This frame closes a drive's air duct and carries four boards, three live. In mm: x from the middle, y forward from the sink, z from the lower edge.

- Sink (66 °C): M4 at x −12, z 37 and 104; the lower screw earths it through a metal sleeve 8 × 2. Twelve fins at x −8 to 30, y −66 to 0, z 16 to 134, pitch 5.8.
- Back plate: face y −66; a spar 9 deep stands on it at x ±31.6.
- Fan 60 square, bore 57, middle y −30.5, underside z 152; its lead runs forward at x 3.6, z 171.
- Power board: face x −28.1, screws y 1, z 26 and 141.
- Control board: back y 57.4, screws x 3 and 26 at z 66, x 26 at z 141 and 170.
- Terminal boards: backs y 39.4 and 11.4, screws x 26, z 46 and 20.2.
- Two capacitors, up to 31 × 52, along x at y 19, z 125 and 157.5, need cooling air.
- Earth terminals at x ±13.8, z 6, need backing. Behind them, and at x 0, stand nuts 7.9 × 2.
- 50,000 a year.

Four boards in different planes and a closed duct would take many brackets. One moulding does it all. PBT-GF30 V0 insulates, and it stays stiff next to a 66 °C sink.

A 2 mm deck lies on the sink and closes the duct. Where the earth screw passes, an 8.2 mm hole takes the metal sleeve, to keep its contact pressure off the plastic. Sleeve and deck are both 2 mm, though, and a deck moulded 0.1 mm thicker would bear the pressure itself. So the deck's front is sunk by 0.2 mm over 17 × 30 mm round the hole. The steel earth strip under the screw, 15 × 1.5 mm, still lies on the deck above and below this recess, and beside it below z 28, where the steel widens. That leaves 24 to 30 mm of it free. On that thicker deck, 160 to 350 N bends it the 0.1 mm down to the sleeve, less than a quarter of the screw's 1500 N at 1.2 N·m.

Posts 6.6 mm wide carry the boards. The longest stand 55 mm high and would sway alone, so a stepped wall ties those at x 26 together. Ribs behind the terminal boards take the push of a screwdriver.

Below the fins, a grille has two slots of 18 × 4.1 mm in line with each gap. Above them, a shelf with a 57 mm hole leads the air to the fan, braced by a gusset. Three windows in the deck, together about 460 mm², open below this shelf, so the fan also draws air past the capacitors. These lie in saddles of 31.4 mm bore. An apron backs the earth terminals.

CAD program (CadQuery, mm):

```python
"""Chassis. x and z are the brief's; y points to the rear, and the sink's front, the brief's y = 0, lies at y = -73."""

import math
import cadquery as cq

WIDTH = 70
HEIGHT = 200
HALF = WIDTH / 2
BOTTOM = 10
WALL, RIB = 2, 1.4
DRAFT, LONG_DRAFT = 1, 0.5
PLAY, CLEARANCE = 0.2, 0.5  # between faces that fit, and between those that only pass
RAMP = 3
ROOT, CORNER = 0.5, 1  # radii at the foot of a rib and between two walls
FLOOR_Z = 12
WIRE_MOUTH = 10.2
PLATE_Y = -7
GUIDE_HEIGHT = 4
SPAR_HEIGHT = 9
LEAD_WINDOW_AT = (4, -110.5)
LEAD_WINDOW = (1.5, 5)
LEAD_GRIP = 2.3
LEAD_X = LEAD_WINDOW_AT[0] + (LEAD_WINDOW[0] - LEAD_GRIP) / 2
SINK_X, SINK_TIP_X, SINK_BASE, SINK_WIDTH, SINK_ZS = -16, 30, 8, 66, (16, 134)
FINS = 12
FIN_PITCH = 5.8
FIN_ROOT = 1.7
SINK_Y = PLATE_Y - SINK_WIDTH / 2
SINK_SCREW_X = SINK_X + SINK_BASE / 2
FRONT_SCREW_ZS = (37, 104)
MODULE_SIZE = (33.8, 44, 12)
GREASE = 0.1
FAN_Y = -42.5
FAN_Z = 152
FAN_SIZE = 60
FAN_BORE = 57
BOARD = 1.6
POWER_X = SINK_X - GREASE - MODULE_SIZE[2]  # parts side of the power board
POWER_SCREW_ZS = (26, 141)
CONTROL_Y = -132
CONTROL_SCREWS = [(3, 66), (26, 66), (26, 141), (26, 170)]
ROWS = [(-114, 33.5), (-86, BOTTOM + WIRE_MOUTH)]  # mains and motor terminals: face of the board, height of the screws
ROW_SCREW_X = CONTROL_SCREWS[-1][0]
ROW_RIB = 12.5
ROW_XS = (-7.5, 7.5)  # middles of the blocks: the motor screws lie between and beside the mains wires
ROW_PROP_Z = 4  # a cross rib behind the end of the mains block
ROW_SCREWS = [(ROWS[0][0], ROWS[0][1] + ROW_RIB), ROWS[1]]
DECK_Y = PLATE_Y - SINK_WIDTH
DECK_FRONT, POWER_SCREW_Y = DECK_Y - WALL, DECK_Y - WALL / 2
DECK_XS, DECK_TOP, SHELF_WALL = (POWER_X, 32.3), 175, 2.6
INLET, FAN_SHELF = (FLOOR_Z, PLATE_Y - PLAY), (FAN_Z - PLAY - SHELF_WALL, PLATE_Y - GUIDE_HEIGHT - PLAY)  # underside and rear edge
POST, POST_CORE, PILOT, PILOT_DEPTH = 6.6, 3.8, 2.4, 9  # for 2.9 mm thread-forming screws
POSTS = [(at, CONTROL_Y + BOARD) for at in CONTROL_SCREWS] + [((ROW_SCREW_X, z), y + BOARD) for y, z in ROW_SCREWS]
FLANK_XS, FLANK_STEPS = (25.3, 26.7), (26, 39, 53)  # the stepped wall that ties the posts together
TOWER_XS, TOWER_WIDTH = (-0.7, 14), 14  # under the post in the middle
GUSSET_LENGTH, GUSSET_HEIGHT, GUSSET_XS = 40, 13, (30.3, 32.1)
SADDLE_XS, SADDLE_HEIGHT, SADDLE_WALL = (-4, 10), 12, 1.6
CAN_ROOM, CAN_VENT = (31.4, 52.5), 16  # takes the largest can, 31 x 52; a window lies before its vent
BREATHER_XS, BREATHER_ZS = ((-17, -5.6), (-2.4, 8.4), (11.6, 21.4)), (134, 148.4)  # draw air round the capacitors
LEAD_NOTCH = 8  # way of the fan's leads
EARTH_FOOT_ZS = (0, 13.5)
EARTH_EDGE = 6
EARTH_XS, EARTH_Z = (-13.8, 13.8), 6  # protective earth terminals
EARTH_NUT_XS = (*EARTH_XS, 0)  # the middle thread takes the cable clamp plate
CLAMP_LEG = 6
EARTH_WINDOW_XS = (EARTH_EDGE, EARTH_XS[1] - EARTH_EDGE)  # for the inner leg of each earth clamp
EARTH_END_X = EARTH_XS[1] + EARTH_EDGE
EARTH_TOE = 5.5
EARTH_SLEEVE = (8, 4.3, WALL)  # outside, bore, length
EARTH_RECESS_XS, EARTH_RECESS = (-18, -1), (30, PLAY)  # keeps the earth strip off the deck round the sleeve: limits across, then height and depth
CLEAR_M4 = 4.5
NUT_M4 = (7.9, 2)
BLOCK_LENGTH = 30
LINK_CAPS = [(-92, 125), (-92, 157.5)]
SIDES = (-1, 1)


def front(y):
    """The plane at y that looks forward; its coordinates are x and z."""
    return cq.Workplane("XZ", origin=(0, y, 0))


def back(y):
    """The plane at y that looks to the rear; its coordinates are z and x."""
    return cq.Workplane("ZX", origin=(0, y, 0))


def side(x):
    """The plane at x that looks to the right; its coordinates are y and z."""
    return cq.Workplane("YZ", origin=(x, 0, 0))


def left(x):
    """The plane at x that looks to the left; its coordinates are z and y."""
    return cq.Workplane("ZY", origin=(x, 0, 0))


def level(z):
    """The plane at z that looks up; its coordinates are x and y."""
    return cq.Workplane("XY", origin=(0, 0, z))


def span(middle, size):
    return middle - size / 2, middle + size / 2


def flip(hand, pair):
    return hand * pair[0], hand * pair[1]


def lean(length, angle=LONG_DRAFT):
    return length * math.tan(math.radians(angle))


def patch(plane, us, vs, radius=0):
    """Sketch of a rectangle between two pairs of limits."""
    sketch = cq.Sketch().push([(sum(us) / 2, sum(vs) / 2)]).rect(abs(us[1] - us[0]), abs(vs[1] - vs[0]))
    if radius:
        sketch = sketch.reset().vertices().fillet(radius)
    return plane.placeSketch(sketch)


def discs(plane, diameter, places):
    """Sketch of like circles."""
    return plane.pushPoints(places).circle(diameter / 2)


def flared(plane, us, vs, length, radius=0, angle=LONG_DRAFT):
    """A drafted block with its wide end on the plane; the limits and the radius are those of its narrow end."""
    reach = lean(length, angle)
    us, vs = [(min(pair) - reach, max(pair) + reach) for pair in (us, vs)]
    return patch(plane, us, vs, radius and radius + reach).extrude(length, taper=angle)


def is_hollow(shape, edge):
    """Whether two faces meet at an inside corner."""
    faces = edge.ancestors(shape, "Face").Faces()
    if len(faces) != 2:
        return False
    at = edge.positionAt(0.5)
    one, other = [face.normalAt(at) for face in faces]
    return one.cross(other).Length > 0.5 and shape.isInside(at + (one - other) * 0.1)


def shelf(z, rear_y):
    """A plate across the air duct, from the deck to the rear; it is rounded into the deck wherever that runs on."""
    xs, zs = span(0, 2 * DECK_XS[1]), (z, z + SHELF_WALL)
    plate = patch(front(DECK_Y), xs, zs).extrude(WALL)
    plate = plate.union(patch(back(DECK_Y), zs, xs).extrude(rear_y - DECK_Y, taper=LONG_DRAFT))
    if z > SINK_ZS[0]:  # the back plate's spars pass its corners
        for hand in SIDES:
            plate = plate.cut(flared(front(PLATE_Y - CLEARANCE), flip(hand, (FAN_SIZE / 2, HALF)), span(z, SPAR_HEIGHT), SPAR_HEIGHT, angle=DRAFT))
    for way, face in zip(SIDES, zs):
        if face > FLOOR_Z:
            corners = [(DECK_FRONT, -CORNER), (DECK_Y + CORNER, -CORNER), (DECK_Y + CORNER, -lean(CORNER)), (DECK_Y, 0), (DECK_Y, CORNER)]
            root = (
                side(DECK_XS[0])
                .polyline([(y, face + way * rise) for y, rise in corners])
                .close()
                .extrude(sum(GUSSET_XS) / 2 - DECK_XS[0])
                .edges(cq.selectors.NearestToPointSelector((0, DECK_Y, face)))
                .fillet(ROOT)
            )
            plate = plate.union(root)
    return plate


def gusset(z):
    """A cheek that braces a shelf against the deck."""
    (inner, outer), low, ease = GUSSET_XS, z + SHELF_WALL / 2, lean(GUSSET_LENGTH)
    ends = [(DECK_Y, GUSSET_XS, GUSSET_HEIGHT), (DECK_Y + GUSSET_LENGTH, (inner + ease, outer - ease), WALL)]
    wires = [front(y).moveTo(sum(xs) / 2, low + height / 2).rect(xs[1] - xs[0], height).val() for y, xs, height in ends]
    return cq.Workplane(obj=cq.Solid.makeLoft(wires, True))


def post_face(x, z):
    """The left face of a post; those before the link capacitors stand back."""
    return POWER_X + CAN_ROOM[1] if z > LINK_CAPS[0][1] else x - POST / 2


(middle, control_y), *ranked, (short, motor_y) = POSTS
mains_y, mains_z, roof_y = ranked[-1][1], ROWS[0][1], control_y + PILOT_DEPTH
(low, step_1, step_2), high = FLANK_STEPS, CONTROL_SCREWS[-1][1]

# Deck that closes the air duct; the power board lies on its edge
chassis = patch(front(DECK_Y), DECK_XS, (FLOOR_Z, DECK_TOP)).extrude(WALL)

# Posts of the boards, tied together by a stepped wall; ribs behind the terminal boards
length = DECK_FRONT - motor_y
chassis = chassis.union(discs(front(DECK_FRONT), POST + 2 * lean(length), [short]).extrude(length, taper=LONG_DRAFT))
for (x, z), top_y in ranked:
    chassis = chassis.union(flared(front(DECK_FRONT), span(x, POST), span(z, POST), DECK_FRONT - top_y, CORNER))
flank = flared(front(DECK_FRONT), FLANK_XS, (low, high), DECK_FRONT - control_y)
for y, z in ((motor_y, step_1), (mains_y, step_2), (control_y, HEIGHT)):
    flank = flank.cut(flared(back(y + WALL - WIDTH), (0, z), span(0, WIDTH), WIDTH, angle=DRAFT))
chassis = chassis.union(flank)
for y, z in ROWS:
    rib = patch(front(DECK_FRONT), (0, FLANK_XS[0]), span(z + ROW_RIB, WALL))
    chassis = chassis.union(rib.extrude(DECK_FRONT - y - BOARD, taper=LONG_DRAFT))
prop = patch(front(DECK_FRONT), span(ROW_XS[0] + BLOCK_LENGTH / 2, WALL), (mains_z + ROW_PROP_Z, mains_z + ROW_RIB))
chassis = chassis.union(prop.extrude(DECK_FRONT - mains_y, taper=LONG_DRAFT))

# Hollow tower behind the signal terminals
chassis = chassis.union(flared(front(DECK_FRONT), TOWER_XS, span(middle[1], TOWER_WIDTH), DECK_FRONT - roof_y, WALL + ROOT))
chassis = chassis.union(discs(front(roof_y), POST + 2 * lean(PILOT_DEPTH), [middle]).extrude(PILOT_DEPTH, taper=LONG_DRAFT))

# Saddles of the link capacitors
radius = CAN_ROOM[0] / 2
for x in SADDLE_XS:
    saddle = patch(front(DECK_FRONT), span(x, SADDLE_WALL), (LINK_CAPS[0][1] - radius - 1, LINK_CAPS[1][1] + radius + 1))
    chassis = chassis.union(saddle.extrude(SADDLE_HEIGHT, taper=LONG_DRAFT))
    chassis = chassis.cut(discs(side(x), CAN_ROOM[0], LINK_CAPS).extrude(WALL, both=True))
body = chassis.val()
feet = [edge for edge in body.Edges() if edge.BoundingBox().ymax > DECK_FRONT - PLAY and is_hollow(body, edge)]
chassis = chassis.newObject(feet).fillet(ROOT)

# The posts are cored from the side and the tower from behind
chassis = chassis.cut(
    flared(front(DECK_Y + WALL), (TOWER_XS[0] + WALL, TOWER_XS[1] - WALL), span(middle[1], TOWER_WIDTH - 2 * WALL), DECK_Y - roof_y, ROOT)
)
for (x, z), top_y in ranked:
    pocket = flared(
        left(post_face(x, z) + RIB + 2 * POST),
        span(z, POST_CORE),
        (top_y + PILOT_DEPTH + WALL, DECK_FRONT - CORNER),
        2 * POST,
        CORNER,
        DRAFT,
    )
    chassis = chassis.cut(pocket.faces("<X").edges().fillet(ROOT))
for at, top_y in POSTS:
    chassis = chassis.cut(discs(front(top_y), PILOT, [at]).extrude(-PILOT_DEPTH))

# Room for the longest cans, windows before their vents, and lead-ins for the terminal boards
chassis = chassis.cut(discs(side(POWER_X + CAN_ROOM[1]), CAN_ROOM[0], LINK_CAPS).extrude(-POST))
chassis = chassis.cut(discs(side(sum(FLANK_XS) / 2), CAN_VENT, LINK_CAPS).extrude(WALL, both=True))
for y, z in ROWS:
    ramp = level(z + ROW_RIB).polyline([(0, y + BOARD), (RAMP, y + BOARD), (0, y + BOARD + RIB)]).close()
    chassis = chassis.cut(ramp.extrude(WALL, both=True))

# Screw holes, the way of the fan's leads and the breathers of the front room
chassis = chassis.cut(discs(front(DECK_Y), EARTH_SLEEVE[0] + PLAY, [(SINK_SCREW_X, FRONT_SCREW_ZS[0])]).extrude(WALL))
chassis = chassis.cut(patch(front(DECK_FRONT), EARTH_RECESS_XS, span(FRONT_SCREW_ZS[0], EARTH_RECESS[0])).extrude(-EARTH_RECESS[1]))
chassis = chassis.cut(discs(front(DECK_Y), CLEAR_M4, [(SINK_SCREW_X, FRONT_SCREW_ZS[1])]).extrude(WALL))
chassis = chassis.cut(patch(front(DECK_Y), span(LEAD_X, LEAD_NOTCH), span(DECK_TOP, 2 * LEAD_NOTCH), WALL).extrude(WALL))
for xs in BREATHER_XS:
    chassis = chassis.cut(patch(front(DECK_Y), xs, BREATHER_ZS, CORNER).extrude(WALL))

# An apron backs the earth terminals against the screwdriver
foot_z = EARTH_FOOT_ZS[0]
apron = (
    side(0)
    .polyline([(DECK_FRONT, FLOOR_Z), (DECK_FRONT, foot_z), (DECK_Y - lean(FLOOR_Z - foot_z, DRAFT), foot_z), (DECK_Y, FLOOR_Z)])
    .close()
    .extrude(HALF, both=True)
    .intersect(patch(front(DECK_Y), span(0, 2 * EARTH_END_X), (foot_z, HEIGHT), EARTH_TOE).extrude(WALL))
)
chassis = chassis.union(apron)
chassis = chassis.cut(discs(front(DECK_Y), NUT_M4[0] + CLEARANCE, [(x, EARTH_Z) for x in EARTH_NUT_XS]).extrude(WALL))
for hand in SIDES:  # windows in which the earth clamps' inner legs run
    chassis = chassis.cut(patch(front(DECK_Y), flip(hand, EARTH_WINDOW_XS), span(EARTH_Z, CLAMP_LEG + 3 * PLAY), ROOT).extrude(WALL))

# Inlet grille and fan shelf
for part in (shelf(*INLET), shelf(*FAN_SHELF), gusset(INLET[0]), gusset(FAN_SHELF[0])):
    chassis = chassis.union(part)
fin_height = SINK_TIP_X - SINK_X - SINK_BASE
grille = (
    level(FLOOR_Z)
    .center(SINK_TIP_X - (fin_height + WALL) / 2, SINK_Y)
    .rarray((fin_height + WALL) / 2, FIN_PITCH, 2, FINS - 1)
    .rect((fin_height - WALL) / 2 - 2 * CORNER, FIN_PITCH - FIN_ROOT - 2 * CORNER)
    .offset2D(CORNER)
    .extrude(SHELF_WALL)
)
chassis = chassis.cut(grille)
chassis = chassis.cut(discs(level(FAN_SHELF[0]), FAN_BORE, [(0, FAN_Y)]).extrude(SHELF_WALL))

# Bosses of the power board
bosses = [(POWER_SCREW_Y, z) for z in POWER_SCREW_ZS]
chassis = chassis.union(discs(side(POWER_X), POST, bosses).extrude(PILOT_DEPTH + RIB))
chassis = chassis.cut(discs(side(POWER_X), PILOT, bosses).extrude(PILOT_DEPTH))

result = chassis
```
